Design the cap that carries a stepper motor on its machine and holds the front bearing. Measure from the flange face, z = 0, and the shaft axis.

- Machine: 86 mm square face, pilot 73 x 2 mm forward, four M6 screws on a 69.6 mm square, put in from behind, heads 10 mm across.
- Stator stack: seats at z = 17. Its bore is 50.20 mm and must run true to the bearing within hundredths. Its corners are notched, with walls 29.5 mm from the axis beside each tie screw and 28 mm on the other side.
- Bearing: 35 x 11 mm, front face at z = 6, outer ring sliding; 15 mm shaft.
- Live winding ends in a plastic insulator: a twelve-sided ring, its flats 26 and 39 mm from the axis at every 30° from 0°, forward to z = 8.5. Four ears, 4 mm wide, reach 43 mm out, at 60° and every 90°.
- Four M4 tie screws at (−25.5, 38) and every 90°, 7 mm heads bearing at z = 9, 1,250 N each.

Bearing load 680 N, torque 8.6 N m. Indoors, 110 °C. 20,000 a year.

The stator and the bearing must share one centre, so those surfaces have to be cut together. The cap is die-cast in A380, which gives the deep room for the winding at this volume. One chucking then turns the seating face, a 50.19 mm boss that enters the stator's bore by 1.5 mm, and the 35.02 mm bearing pocket. The boss wall is (50.19 − 35.02) / 2 = 7.6 mm thick. A second chucking turns flange face and pilot.

The flange is 10 mm thick. Behind it the body follows the stack's notches, so the M6 heads have room. The winding room is twelve-sided, 39.6 mm to its flats and 11 mm deep, with 2° of draft. Four cored bays take the ears.

The tie screws' pockets are 8.6 mm wide and open to the edge. They leave 8 mm of metal under each head, and the heads stay below the flange face.

CAD program (build123d, mm):

```python
"""Front cap. z = 0 is the flange face."""

from math import cos, radians, sin, tan
from build123d import *

FRAME = 86
FRONT_CAP = 17
NOTCH_TIE, NOTCH_FREE = 29.5, 28  # from the axis to the notch wall beside a tie screw, and to the other wall
CORNER_R, NOTCH_R = 5, 7
RIBS, RIB_PITCH, GROOVE_W = 40, 0.8, 2.2  # a band of fine ribs along each side of the stack, between two grooves
RIB_DEPTH, GROOVE_DEPTH, GROOVE_R = 0.25, 0.6, 0.25
TIE_X, TIE_Y = -25.5, 38
TIE_HOLE = 4.5
TIE_SEAT = 9
TIE_POCKET = 8.6
FLANGE_T = 10
MOUNT_PITCH = 69.6
MOUNT_HOLE = 6.6
PILOT_D, PILOT_H = 73, 2
DISH_D, DISH_FLOOR = 61, 1.5  # recess inside the pilot
ROTOR_D, AIR_GAP = 50, 0.1
BORE = ROTOR_D + 2 * AIR_GAP
POLES = 12
POLE_STEP = 360 / POLES
DOWEL_AT = 41
DOWEL_ANGLE = 60
BEARING_D = 35
POCKET_D = BEARING_D + 0.02  # H7: the outer rings slide
RELIEF_D, RELIEF_DEPTH = 29, 0.5
SPIGOT_D, SPIGOT_H, SPIGOT_RELIEF = BORE - 0.01, 1.5, 0.4  # each boss centres its cap in the stator's bore: a push fit, as its play comes off the air gap
SHAFT_HOLE = 17.5
LEAD_IN = 0.4
DRAFT_OUT = 1
DRAFT_IN = 2
STOCK = 0.5
ROOM, ROOM_R, FLOOR_R = 39.6, 4, 1  # twelve-sided room for the coil ends
FRONT_FLOOR = 6
BOSS_D = 51  # as cast, at its tip
HOLLOW_IN, HOLLOW_OUT, HOLLOW_W, HOLLOW_FLOOR = 36, 46.5, 5.4, 3.5  # bays for the insulators' ears, which core out the corners too
UP = (Align.CENTER, Align.CENTER, Align.MIN)
DOWN = (Align.CENTER, Align.CENTER, Align.MAX)


def turned(x, y, angle):
    """The point x, y turned about the axis."""
    a = radians(angle)
    return x * cos(a) - y * sin(a), x * sin(a) + y * cos(a)


def slope(height, angle):
    return height * tan(radians(angle))


SIDES = range(0, 360, 90)
TIES = [turned(TIE_X, TIE_Y, a) for a in SIDES]
MOUNTS = [turned(MOUNT_PITCH / 2, MOUNT_PITCH / 2, a) for a in SIDES]
DOWELS = [turned(DOWEL_AT, 0, DOWEL_ANGLE + a) for a in SIDES]
POLE_ANGLES = [180 + k * POLE_STEP for k in range(POLES)]  # the stator's poles, one every 30 degrees


def rounded(corners):
    with BuildSketch() as shape:
        with BuildLine():
            Polyline(*[c[:2] for c in corners], close=True)
        make_face()
        for radius in sorted({c[2] for c in corners} - {0}):
            spots = [Vector(c[:2]) for c in corners if c[2] == radius]
            fillet([v for v in shape.vertices() if any((Vector(v) - s).length < 1e-4 for s in spots)], radius)
    return shape.sketch


def body_corners(ribbed=False):
    """The notched square of the stack and the caps."""
    top, floor, band = FRAME / 2, FRAME / 2 - GROOVE_DEPTH, RIBS * RIB_PITCH / 2
    side = [(NOTCH_FREE, top, CORNER_R)]
    if ribbed:
        groove = [(band + GROOVE_W, top, 0), (band + GROOVE_W, floor, GROOVE_R), (band, floor, GROOVE_R)]
        ribs = [(band - k * RIB_PITCH / 2, top if k % 2 else top - RIB_DEPTH, 0) for k in range(2 * RIBS + 1)]
        side += groove + ribs + [(-x, y, r) for x, y, r in groove[::-1]]
    side += [(-NOTCH_TIE, top, CORNER_R), (-NOTCH_TIE, NOTCH_FREE, NOTCH_R)]
    return [(*turned(x, y, a), r) for a in SIDES for x, y, r in side]


def twelve_corners(across, radius=0):
    """A twelve-sided outline with a flat at each pole, this far from the axis."""
    return [(*turned(across, slope(across, POLE_STEP / 2), a), radius) for a in POLE_ANGLES]


def coil_room(depth):
    """The room for the coil ends round the bearing boss, from the seating face at z = 0 up to its floor."""
    with BuildPart() as room:
        extrude(Pos(0, 0, -STOCK) * rounded(twelve_corners(ROOM + slope(STOCK, DRAFT_IN), ROOM_R)), depth + STOCK, taper=DRAFT_IN)
        with Locations((0, 0, -STOCK)):
            Cone(BOSS_D / 2, BOSS_D / 2 + slope(depth + STOCK, DRAFT_IN), depth + STOCK, align=UP, mode=Mode.SUBTRACT)
        fillet(room.faces().sort_by(Axis.Z)[-1].edges(), FLOOR_R)
    return room.part


def corner_hollows(mouth, floor):
    """Cored from the seating face, between these two z."""
    with BuildPart() as hollows:
        with BuildSketch(Plane.XY.offset(mouth)):
            with PolarLocations((HOLLOW_IN + HOLLOW_OUT) / 2, len(DOWELS), DOWEL_ANGLE):
                SlotOverall(HOLLOW_OUT - HOLLOW_IN, HOLLOW_W)
        extrude(amount=floor - mouth, taper=DRAFT_IN)
        fillet(hollows.edges().filter_by_position(Axis.Z, floor - 0.01, floor + 0.01), FLOOR_R)
    return hollows.part


def boss_and_pocket(depth, through):
    """As cast, from the seating face at z = 0: the boss's tip, and the core of the bearing pocket and the shaft hole."""
    tip, mouth, hole = -SPIGOT_H - STOCK, POCKET_D / 2 - 0.3, SHAFT_HOLE / 2 - 0.3
    floor = depth - STOCK
    with BuildPart() as boss:
        with Locations((0, 0, tip)):
            Cone(BOSS_D / 2 - slope(SPIGOT_H, DRAFT_IN), BOSS_D / 2, SPIGOT_H, align=UP)
    with BuildPart() as core:
        with Locations((0, 0, tip)):
            Cone(mouth, mouth - slope(floor - tip, 1.5), floor - tip, align=UP)
        fillet(core.edges().sort_by(Axis.Z)[-1], FLOOR_R)
        with Locations((0, 0, floor)):
            Cone(hole, hole - slope(through - floor, 3), through - floor, align=UP)
    return boss.part, core.part


def turned_seat(depth, through, relief=0):
    """What the lathe takes in one chucking, from the seating face at z = 0: face, spigot, bearing pocket and shaft hole."""
    spigot, pocket, hole, c = SPIGOT_D / 2, POCKET_D / 2, SHAFT_HOLE / 2, LEAD_IN
    floor = [(RELIEF_D / 2, depth), (RELIEF_D / 2, depth + relief)] if relief else []
    with BuildPart() as cut:
        with BuildSketch(Plane.XZ):
            with BuildLine():
                Polyline((0, -5), (FRAME, -5), (FRAME, 0), (spigot + 3, 0), (spigot + 3, SPIGOT_RELIEF), (spigot, SPIGOT_RELIEF), (spigot, c - SPIGOT_H),
                         (spigot - c, -SPIGOT_H), (pocket + c, -SPIGOT_H), (pocket, c - SPIGOT_H), (pocket, depth), *floor, (hole, depth + relief), (hole, through), (0, through), close=True)
            make_face()
        revolve(axis=Axis.Z)
    return cut.part


SEAT_IN_FRONT_CAP = Location((0, 0, FRONT_CAP), (180, 0, 0))


def front_cap_casting():
    depth, dish = FRONT_CAP - FRONT_FLOOR, FRONT_CAP - DISH_FLOOR
    boss, pocket = boss_and_pocket(depth, dish)
    with BuildPart() as casting:
        with BuildSketch(Plane.XY.offset(FLANGE_T)):  # flange
            RectangleRounded(FRAME, FRAME, CORNER_R)
        extrude(amount=-FLANGE_T - STOCK, taper=DRAFT_OUT)
        extrude(Pos(0, 0, FLANGE_T) * rounded(body_corners()), FRONT_CAP - FLANGE_T + STOCK, taper=DRAFT_OUT)
        with Locations((0, 0, -STOCK)):  # pilot
            Cone(PILOT_D / 2 + STOCK, PILOT_D / 2 + STOCK + 0.1, PILOT_H, align=DOWN)
        with BuildSketch(Plane.XY.offset(DISH_FLOOR)):
            Circle(DISH_D / 2)
        extrude(amount=-DISH_FLOOR - PILOT_H - STOCK, taper=-30, mode=Mode.SUBTRACT)
        fillet(casting.edges().filter_by(GeomType.CIRCLE).filter_by_position(Axis.Z, DISH_FLOOR, DISH_FLOOR), FLOOR_R)
        with BuildSketch(Plane.XY.offset(TIE_SEAT)):  # pockets for the tie screws' heads, open to the edge
            with PolarLocations(0, 4):
                with Locations((TIE_X, TIE_Y + 5)):
                    SlotCenterToCenter(10, TIE_POCKET, rotation=90)
        extrude(amount=-TIE_SEAT - 1, taper=-3, mode=Mode.SUBTRACT)
        add(SEAT_IN_FRONT_CAP * coil_room(depth), mode=Mode.SUBTRACT)
        add(corner_hollows(FRONT_CAP + STOCK, HOLLOW_FLOOR), mode=Mode.SUBTRACT)
        add(SEAT_IN_FRONT_CAP * boss)
        add(SEAT_IN_FRONT_CAP * pocket, mode=Mode.SUBTRACT)
        with Locations(*[(x, y, -STOCK) for x, y in MOUNTS]):  # cored, to be drilled
            Cone(MOUNT_HOLE / 2 - 0.2, MOUNT_HOLE / 2 - 0.2 - slope(FLANGE_T + STOCK, DRAFT_IN), FLANGE_T + STOCK, align=UP, mode=Mode.SUBTRACT)
    return casting.part


pilot, c = PILOT_D / 2, LEAD_IN
with BuildPart() as cap:
    add(front_cap_casting())
    add(SEAT_IN_FRONT_CAP * turned_seat(FRONT_CAP - FRONT_FLOOR, FRONT_CAP, RELIEF_DEPTH), mode=Mode.SUBTRACT)
    with BuildSketch(Plane.XZ):  # flange face and pilot, turned
        with BuildLine():
            Polyline((0, -5), (FRAME, -5), (FRAME, 0), (pilot, 0), (pilot, c - PILOT_H), (pilot - c, -PILOT_H), (0, -PILOT_H), close=True)
        make_face()
    revolve(axis=Axis.Z, mode=Mode.SUBTRACT)
    with Locations(*[(x, y, FLANGE_T) for x, y in MOUNTS]):
        Hole(MOUNT_HOLE / 2, FLANGE_T)
    with Locations(*[(x, y, FRONT_CAP) for x, y in TIES]):
        Hole(TIE_HOLE / 2, FRONT_CAP)

result = cap.part
```
